This part divides a servo's gears from its motor and sets their centres. The case below and cover above are 40 × 20 mm, with 1.2 and 1.4 mm walls; z = 0 is the case's top, x = 0 its middle. At x = −10.2 sits an 11 × 4 mm bearing, underside z = −4.7, above a potentiometer whose 2.9 × 1 mm nose and shaft point up, and whose ears, 4.6 mm behind its front, are screwed at y = ±6.4. The bearing carries the output gear, which turns 90° each way from the middle of its travel, where its stop peg points to −x. The peg is 3 mm wide, lies 5.65 to 7.15 mm from the gear's axis, reaches down to z = −0.5 and must be stopped 5° beyond the travel. At x = 0.55 a 6 × 2 mm bush starts at z = −2.5; a 15.6 mm wheel turns above it, z = −0.5 to 0.4. At x = 9.55 hangs a 17 mm motor, face z = −2.5, boss 5 × 1.3 mm, screws at y = ±5.5, its pinion ending at z = 1.4. Above that a 2 mm pin starts at z = 2.5, and a gear with an 8 mm hollow rests at z = 4.75. The cover holds the upper ends of this pin, of the bush's pin and of the output gear. Four 1.6 mm screws pass at (±17.4, ±7.4). Bearing and bush each take 300 N. Splashproof, to 60 °C; 50,000 yearly.

Four seats fix the gear centres, so they all belong in one piece. Moulded PA6-GF30 is stiff enough and gives pockets, bosses and hood together.

The bearing is pressed into a pocket with 1.2 mm walls and 0.06 mm of interference. The pocket's floor, 1.4 mm thick under the outer ring and 1.1 mm inside it, separates it from the potentiometer, which hangs on two bosses. The motor's boss enters its hole with 0.02 mm of play a side, which centres the motor.

A 7.2 mm hood covers the motor pinion and leaves 0.4 mm inside the hollow gear. A window in its side lets the large wheel reach the pinion. On the hood a 4.4 mm post holds the pin and supports the gear. The wheel reaches 1 mm under this post, so the sunken tray is lengthened: the wheel drops in 1.3 mm off its axis and slides home.

Lips above locate the cover, and a plug below locates the deck in the case. Ring seats on both faces seal the joints.

CAD program (build123d, mm):

```python
"""Gear deck. The solid's z = 0 is the case's top; constants ending in _Z count from the servo's back, DECK_Z = 26.5 below it."""

from collections import namedtuple
from math import cos, radians, tan
from build123d import *

LENGTH, WIDTH, CORNER_R = 40, 20, 1
BOTTOM_H = 2.5
CASE_H = 24
DECK_H = 2
CASE_Z = BOTTOM_H
DECK_Z = CASE_Z + CASE_H
CORE_DRAFT = 0.5
LEAD_IN = 0.3
SCREW_X, SCREW_Y = 17.4, 7.4
SCREW_CLEAR_D = 1.8
SCREW_PLACES = [(sx * SCREW_X, sy * SCREW_Y) for sx in (-1, 1) for sy in (-1, 1)]
Ring = namedtuple("Ring", "cord radius groove_w groove_h")  # it passes outside each screw at radius
CASE_RING, COVER_RING = Ring(0.7, 1.8, 0.9, 0.52), Ring(0.7, 1.75, 0.9, 0.52)  # each is stretched 4 % onto its inner wall
MOTOR_D = 17
MOTOR_Z = 24
MOTOR_BOSS_D = 5
MOTOR_BOSS_H = 1.3
MOTOR_SCREW_Y = 5.5
Gear = namedtuple("Gear", "module teeth shift backlash addendum pressure_angle foot", defaults=(1, 20, 0.3))  # foot: height of the root's arc, in modules
PINION_BACKLASH, FAST_BACKLASH, SLOW_BACKLASH = 0.01, 0.06, 0.03  # off the teeth of pinions, of wheels 1 and 2, and of the last two wheels
PINION_ADDENDUM = 0.9  # leaves a land of 0.4 modules on the hardened tips
MOTOR_PINION, WHEEL_1 = Gear(0.3, 9, 0.45, PINION_BACKLASH, PINION_ADDENDUM), Gear(0.3, 51, -0.45, FAST_BACKLASH)  # module 0.3 is the finest hob
PINION_3, OUTPUT_WHEEL = Gear(0.5, 11, 0.4, PINION_BACKLASH, PINION_ADDENDUM), Gear(0.5, 32, -0.46, SLOW_BACKLASH, foot=0.7)  # its moulded roots are fully round
OUTPUT_X = -10.2
CENTRE_X = OUTPUT_X + PINION_3.module * (PINION_3.teeth + OUTPUT_WHEEL.teeth) / 2
MOTOR_X = CENTRE_X + WHEEL_1.module * (MOTOR_PINION.teeth + WHEEL_1.teeth) / 2
MOTOR_SCREW_PLACES = [(MOTOR_X, -MOTOR_SCREW_Y), (MOTOR_X, MOTOR_SCREW_Y)]
OVERTRAVEL = 5
GEAR_ROOM = 0.2  # between tooth tips and mouldings
BORE_D = 2
END_PLAY = 0.15
LAYER_GAP = END_PLAY + 0.2  # between teeth that pass over each other
WHEEL_1_H = 0.9
Bush = namedtuple("Bush", "outer height")
DECK_BUSH = Bush(6, 2)
BUSH_PROUD = 0.2
BUSH_WALL = 1.2
DECK_BUSH_Z = MOTOR_Z
GEAR_1_Z = DECK_BUSH_Z + DECK_BUSH.height
WHEEL_2_Z = GEAR_1_Z + WHEEL_1_H + LAYER_GAP
HAT_DEPTH = 4
SECOND_PIN_Z = 29
TRAY_Z = GEAR_1_Z - BUSH_PROUD
Bearing = namedtuple("Bearing", "bore outer width")
LOWER_BEARING = Bearing(4, 11, 4)
LOWER_BEARING_Z = TRAY_Z - LOWER_BEARING.width
BEARING_PRESS = 0.06
BEARING_LEDGE, BEARING_RELIEF_H = 0.8, 0.15  # each seat's floor touches the outer ring only
STOP_PEG_W, STOP_PEG_ROOM = 3, 0.15  # one peg above the wheel and one below, each just outside its bearing
COVER_WALL = 1.4
CORNER_BOSS_R = 2
DECK_FLOOR, TRAY_CORNER_R = 1.1, 2.9
SPIGOT_W, SPIGOT_H, COVER_PLAY, CASE_PLAY = 0.8, 0.9, 0.05, 0.1
GEAR_1_SLIDE = 1.3  # gear 1 drops in this far from its pin, and slides under the hood
POCKET_WALL, POCKET_FLOOR, POT_PILOT_HOLE_D = 1.2, 1.4, 3
HOOD_D, HOOD_Z, HOOD_WALL_Z, HOOD_POST_D = 7.2, 28.2, 29.8, 4.4
MOTOR_COLLAR_D, MOTOR_PAD_D, MOTOR_SEAT_D, MOTOR_SEAT_H, BUSH_FLOOR = 10.4, 5.4, 3.5, 1.3, 0.8
POT_SCREW_Y = 6.4
POT_BOSS_D = 4
POT_PILOT_D = 1.6
POT_PILOT_L = 5
POT_SCREW_PLACES = [(OUTPUT_X, -POT_SCREW_Y), (OUTPUT_X, POT_SCREW_Y)]
CASE_WALL = 1.2
INNER_R = 1.3
POT_H = 4.6
POT_Z = LOWER_BEARING_Z - POCKET_FLOOR
UP = (Align.CENTER, Align.CENTER, Align.MIN)
DOWN = (Align.CENTER, Align.CENTER, Align.MAX)
INNER_L, INNER_W = LENGTH - 2 * CASE_WALL, WIDTH - 2 * CASE_WALL


def level(z):
    return Plane.XY.offset(z)


def tip_radius(gear):
    return gear.module * (gear.teeth / 2 + gear.addendum + gear.shift)


def turned(*profile):
    """A solid of revolution about Z from (radius, z) corners."""
    with BuildPart() as solid:
        with BuildSketch(Plane.XZ):
            Polygon(*profile, align=None)
        revolve(axis=Axis.Z)
    return solid.part


def ring_path(ring, side=0):
    """What a ring encloses; side 1 and -1 give the outer and inner wall of its groove."""
    r = ring.radius + side * ring.groove_w / 2
    with BuildSketch() as loop:
        RectangleRounded(2 * (SCREW_X + r), 2 * (SCREW_Y + r), r)
    return loop.sketch


def spigot(inset, corner_room, gaps):
    """Straight lips with a lead-in between the screw bosses, inset from the outside of the case; gaps: (x, length, width)."""
    length, width = LENGTH - 2 * inset, WIDTH - 2 * inset
    with BuildPart() as lips:
        Box(length, width, SPIGOT_H, align=UP)
        chamfer(lips.edges().group_by(Axis.Z)[-1], LEAD_IN)
        with BuildSketch():
            Rectangle(length - 2 * SPIGOT_W, width - 2 * SPIGOT_W)
            add(corner_bosses(corner_room))
            for x, gap_l, gap_w in gaps:
                with Locations((x, 0)):
                    Rectangle(gap_l, gap_w)
        extrude(amount=SPIGOT_H, mode=Mode.SUBTRACT)
    return lips.part


def corner_bosses(grow=0):
    with BuildSketch() as bosses:
        with GridLocations(2 * (SCREW_X + CORNER_BOSS_R), 2 * (SCREW_Y + CORNER_BOSS_R), 2, 2):
            RectangleRounded(4 * CORNER_BOSS_R + 2 * grow, 4 * CORNER_BOSS_R + 2 * grow, CORNER_BOSS_R + grow)
    return bosses.sketch


def stop_blocks(length, inner_y):
    """The two blocks that a peg of the output gear meets squarely, OVERTRAVEL past each end of the travel."""
    lean = radians(OVERTRAVEL)
    face = [(OUTPUT_X + STOP_PEG_W / 2 / cos(lean) + y * tan(lean), y) for y in (WIDTH / 2, inner_y)]
    back = face[1][0] + length
    with BuildSketch() as blocks:
        Polygon(*face, (back, inner_y), (back, WIDTH / 2), align=None)
        mirror(about=Plane.XZ)
    return blocks.sketch


def press_seat(diameter, mouth, floor):
    """A round seat between two heights, with a lead-in at its mouth."""
    r, lead = diameter / 2, LEAD_IN if floor > mouth else -LEAD_IN
    return turned((0, mouth), (r + 0.1, mouth), (r, mouth + lead), (r, floor), (0, floor))


def case_inside(inset=0):
    """The room inside the middle case, between its four screw ports."""
    x, y = INNER_L / 2 - inset, INNER_W / 2 - inset
    with BuildSketch() as room:
        Rectangle(2 * x, 2 * y)
        add(corner_bosses(inset), mode=Mode.SUBTRACT)
        fillet([v for v in room.vertices() if abs(v.X) > x - 0.01 or abs(v.Y) > y - 0.01], INNER_R - inset)
    return room.sketch


def hood_room():
    """The room for the motor's boss and pinion under the deck's hood."""
    r, floor, roof = MOTOR_BOSS_D / 2 + 0.02, MOTOR_Z - DECK_Z, HOOD_Z - DECK_Z
    return turned((0, floor), (r + LEAD_IN, floor), (r, floor + LEAD_IN), (r, floor + MOTOR_BOSS_H), (HOOD_POST_D / 2, roof), (0, roof))


def wheel_1_way():
    """Where wheel 1 drops in and slides to its pin."""
    with BuildSketch() as way_in:
        with Locations((CENTRE_X - GEAR_1_SLIDE / 2, 0)):
            SlotCenterToCenter(GEAR_1_SLIDE, 2 * (tip_radius(WHEEL_1) + GEAR_ROOM))
    return way_in.sketch


def tray_outline():
    """The sunken floor of the deck, with the two stops for the lower peg."""
    inset = COVER_WALL + COVER_PLAY + SPIGOT_W
    with BuildSketch() as tray:
        Rectangle(LENGTH - 2 * inset, WIDTH - 2 * inset)
        add(corner_bosses(TRAY_CORNER_R - CORNER_BOSS_R), mode=Mode.SUBTRACT)
        add(stop_blocks(CENTRE_X - OUTPUT_X - STOP_PEG_W, STOP_PEG_W), mode=Mode.SUBTRACT)
        with Locations((OUTPUT_X, 0)):
            Circle(LOWER_BEARING.outer / 2 + STOP_PEG_ROOM)
        add(wheel_1_way())
    return tray.sketch


floor, motor, pot = TRAY_Z - DECK_Z, MOTOR_Z - DECK_Z, POT_Z - DECK_Z
under, top, bearing = floor - DECK_FLOOR, WHEEL_2_Z + HAT_DEPTH - DECK_Z, LOWER_BEARING_Z - DECK_Z
with BuildPart() as deck:
    extrude(case_inside(CASE_PLAY), amount=under)  # pilots in the middle case
    chamfer(deck.edges().group_by(Axis.Z)[0], LEAD_IN)
    extrude(ring_path(CASE_RING, -1), amount=-CASE_RING.groove_h)  # carries the case ring, and bears on the screw ports
    with BuildSketch():
        RectangleRounded(LENGTH, WIDTH, CORNER_R)
    extrude(amount=DECK_H)
    with BuildSketch(level(DECK_H)):  # groove for the cover's ring
        add(ring_path(COVER_RING, 1))
        add(ring_path(COVER_RING, -1), mode=Mode.SUBTRACT)
    extrude(amount=-COVER_RING.groove_h, mode=Mode.SUBTRACT)
    with BuildSketch(level(floor)):
        add(tray_outline())
    extrude(amount=DECK_H - floor, mode=Mode.SUBTRACT)
    with Locations((0, 0, DECK_H)):  # lips that pilot the cover, with gaps for the output gear and wheel 1
        add(spigot(COVER_WALL + COVER_PLAY, COVER_PLAY, [(OUTPUT_X, 7.4, WIDTH), (-LENGTH / 2, 6, 8), (CENTRE_X - GEAR_1_SLIDE / 2, 6, WIDTH)]))
    with Locations((MOTOR_X, 0, 0)):  # hood over the motor pinion
        add(turned((0, motor), (MOTOR_COLLAR_D / 2, motor), (MOTOR_COLLAR_D / 2, under), (HOOD_D / 2, under), (HOOD_D / 2, floor),
                   (HOOD_D / 2 - 0.1, HOOD_WALL_Z - DECK_Z), (0, HOOD_WALL_Z - DECK_Z)))
    with Locations((CENTRE_X, 0, floor)):  # window for wheel 1
        Cone(tip_radius(WHEEL_1) + GEAR_ROOM - 0.05, tip_radius(WHEEL_1) + GEAR_ROOM, top - floor, align=UP, mode=Mode.SUBTRACT)
    with Locations((MOTOR_X, 0, HOOD_Z - DECK_Z)):  # post for the second pin
        Cone(HOOD_POST_D / 2, HOOD_POST_D / 2 - 0.05, top + DECK_Z - HOOD_Z, align=UP)
    with Locations((CENTRE_X, 0, under)):  # boss for the bush; its floor gives way to the motor
        Cylinder(DECK_BUSH.outer / 2 + BUSH_WALL, under - motor + BUSH_FLOOR, align=DOWN)
    with Locations((MOTOR_X, 0, motor)):
        Cylinder(MOTOR_D / 2 + GEAR_ROOM, BUSH_FLOOR, align=DOWN, mode=Mode.SUBTRACT)
    with Locations(*[(x, y, motor) for x, y in MOTOR_SCREW_PLACES]):  # pads for the motor's face
        Cylinder(MOTOR_PAD_D / 2, under - motor, align=UP)
    with BuildSketch(level(under)):  # pocket for the lower bearing
        with Locations((OUTPUT_X, 0)):
            Circle(LOWER_BEARING.outer / 2 + POCKET_WALL)
    extrude(amount=pot - under, taper=CORE_DRAFT)
    with BuildSketch(level(under)):  # bosses for the potentiometer
        with Locations(*POT_SCREW_PLACES):
            Circle(POT_BOSS_D / 2)
    extrude(amount=pot - POT_H - under, taper=CORE_DRAFT)
    with BuildSketch(level(pot - POT_H)):
        with Locations(*POT_SCREW_PLACES):
            Circle(POT_PILOT_D / 2)
    extrude(amount=POT_PILOT_L, taper=CORE_DRAFT, mode=Mode.SUBTRACT)
    # seats and holes
    with Locations((MOTOR_X, 0, 0)):
        add(hood_room(), mode=Mode.SUBTRACT)
        add(press_seat(BORE_D, top, SECOND_PIN_Z - DECK_Z), mode=Mode.SUBTRACT)
    with Locations((CENTRE_X, 0, 0)):
        add(press_seat(DECK_BUSH.outer, floor, DECK_BUSH_Z - DECK_Z), mode=Mode.SUBTRACT)
    with Locations((OUTPUT_X, 0, 0)):
        add(press_seat(LOWER_BEARING.outer - BEARING_PRESS, floor, bearing), mode=Mode.SUBTRACT)
    with Locations((OUTPUT_X, 0, bearing)):
        Cylinder(LOWER_BEARING.outer / 2 - BEARING_LEDGE, 2 * BEARING_RELIEF_H, align=DOWN, mode=Mode.SUBTRACT)
        Hole(POT_PILOT_HOLE_D / 2)
    with Locations(*[(x, y, floor) for x, y in MOTOR_SCREW_PLACES]):
        CounterBoreHole(SCREW_CLEAR_D / 2, MOTOR_SEAT_D / 2, floor - motor - MOTOR_SEAT_H, floor - motor)
    with Locations(*SCREW_PLACES):
        Hole(SCREW_CLEAR_D / 2)

result = deck.part
```
